An end support for the fixed axle of a crawler's bottom roller.

- Datum: the axle's line and the track's centre plane.
- Above: a beam flange, its underside 32.3 mm over the axle, with M12 threads 94 mm apart, 97 mm from the centre.
- Axle: 30 mm end from 89.5 to 113 mm, with an O-ring and an 8 mm cross hole at 103 mm. A 35 mm shoulder stands at 89.5 mm.
- Roller: its end turns at 76 mm.
- Seal: half of a floating face seal, 54 mm across. Its rubber ring needs a seat 10.5 mm deep with a retaining lip and a 10° ramp.
- The roller's oil is filled and vented at its ends.
- Chain rails pass 55 mm below the axle.
- Load: 7.5 kN upward, 5 kN outward along the axle.
- Mud and stones.
- 1,920 a year.

The shape is a round housing under a flat foot with two ears. At 1,920 a year it is cast in ductile iron, then milled and drilled, which wastes less than cutting it from solid.

- The body runs from 79 to 113 mm, so it stands 3 mm off the roller and ends flush with the axle.
- Its outer radius is 33 mm. That leaves 5.5 mm round the seal's groove, but 4.8 mm at the top, where the foot's flat face passes over it, and 22 mm down to the rails.
- The upward load presses the foot straight onto the beam. The outward load tips it about its outer edge, 16 mm from the bolts: 5,000 x 32.3 / (2 x 16) = 5 kN a bolt, light for M12.
- The ears are 22 mm thick under 22 mm spot faces, which give the bolts a flat seat on a cast surface.
- An 8 mm cross hole pins the axle against turning.
- An M8 x 1 plug hole, 21.5 mm from the axis, leads to the oil room.

The part in build123d (millimetres):

```python
"""Roller cover: z runs outward along the axle from the track's centre plane, and y is up."""

import math
from build123d import *

BAR = 12.7
CLEAR = {12: 13.5, 16: 17.5}  # clearance holes
SEAT, RAIL = 29, 41  # pin centre to the shoe, and to the running face
SHOE_T = 7
GROUSER_H = 16
PIN_Z = SEAT + SHOE_T + GROUSER_H
BEAM_LOW = 193
ROLLER_R = 55
WHEEL_HALF = 76
ROLLER_Z = PIN_Z + RAIL + ROLLER_R
AXLE_END_D = 30
AXLE_HALF = 113
AXLE_PIN_D = 8
AXLE_PIN_X = 103
OIL_THREAD = (8, 1)
OIL_TAP_L = 10
OIL_PLUG_R = 21.5
FACE_SEAL = (38, 54, 12)
BLOCK_X = 79
SEAL_LIP, SEAL_GROOVE, SEAL_RAMP = 1.5, (2, 0.5), 10  # a face seal's seat: retaining lip, the groove behind it (wide, deep), and the ramp's angle
SEAL_X = (WHEEL_HALF + BLOCK_X) / 2  # where the two seal rings meet
AXLE_SHOULDER = SEAL_X + FACE_SEAL[2]
SEAL_DEPTH, RAMP_FROM = AXLE_SHOULDER - BLOCK_X, SEAL_LIP + SEAL_GROOVE[0]
RAMP_END_R = FACE_SEAL[1] / 2 - (SEAL_DEPTH - RAMP_FROM) * math.tan(math.radians(SEAL_RAMP))
COVER_R, COVER_TOP, COVER_HALF, COVER_EAR, COVER_BOLTS, COVER_BOLT_X = 33, BEAM_LOW - BAR - ROLLER_Z, 60, 22, 94, 97
SPOT_FACE_D, SPOT_FACE_SUNK = 22, 1.5
DOWN = (Align.CENTER, Align.CENTER, Align.MAX)


def section(*points):
    """The half section of a round piece about z. A point is (r, z), or (r, z, c) with its corner chamfered by c."""
    corners = []
    for k, point in enumerate(points):
        here = Vector(point[:2])
        ends = (points[k - 1], points[(k + 1) % len(points)])
        corners += [here + (Vector(end[:2]) - here).normalized() * point[2] for end in ends] if len(point) == 3 else [here]
    with BuildSketch(Plane.XZ) as sketch:
        Polygon(*corners, align=None)
    return sketch.sketch


def seal_seat(mouth, way):
    """The seat of a face seal's half, from its mouth in: the toric snaps behind the lip and rolls on the ramp."""
    r, deep = FACE_SEAL[1] / 2, SEAL_GROOVE[1]
    return [(radius, mouth + way * depth) for radius, depth in ((r + 0.5, 0), (r, 0.5), (r, SEAL_LIP), (r + deep, SEAL_LIP), (r + deep, RAMP_FROM), (r, RAMP_FROM), (RAMP_END_R, SEAL_DEPTH))]


def axle_seat(end):
    """What is cut from a piece that holds an axle's end: the bore, the seal's seat, the cross pin's hole and the oil plug's."""
    with BuildPart() as cuts:
        revolve(section((0, BLOCK_X), *seal_seat(BLOCK_X, 1), (AXLE_END_D / 2, AXLE_SHOULDER, 1), (AXLE_END_D / 2, end), (0, end)))
        with Locations((0, 0, AXLE_PIN_X)):
            Cylinder(AXLE_PIN_D / 2, 4 * COVER_R, rotation=(90, 0, 0))
        with Locations((OIL_PLUG_R, 0, end)):
            Cylinder(OIL_THREAD[0] / 2, OIL_TAP_L, align=DOWN)
            Cylinder((OIL_THREAD[0] - OIL_THREAD[1]) / 2, end - AXLE_SHOULDER, align=DOWN)
    return cuts.part


def cover_outline(top=COVER_TOP):
    under = COVER_TOP - COVER_EAR - SPOT_FACE_SUNK
    with BuildSketch() as outline:
        with Locations((0, under)):
            Rectangle(2 * COVER_HALF, top - under, align=(Align.CENTER, Align.MIN))
        SlotCenterPoint((0, COVER_TOP), (0, 0), 2 * COVER_R)
        with Locations((0, top)):
            Rectangle(4 * COVER_HALF, 4 * COVER_R, align=(Align.CENTER, Align.MIN), mode=Mode.SUBTRACT)
        fillet([v for v in outline.vertices() if abs(v.Y - under) < 0.01], 3)
    return outline.sketch


with BuildPart() as cover:
    extrude(Pos(0, 0, BLOCK_X) * cover_outline(), AXLE_HALF - BLOCK_X)
    add(axle_seat(AXLE_HALF), mode=Mode.SUBTRACT)
    with Locations(*(Plane((side * COVER_BOLTS / 2, COVER_TOP - COVER_EAR - SPOT_FACE_SUNK, COVER_BOLT_X), z_dir=(0, -1, 0)) for side in (1, -1))):
        CounterBoreHole(CLEAR[12] / 2, SPOT_FACE_D / 2, SPOT_FACE_SUNK)

result = cover.part
```
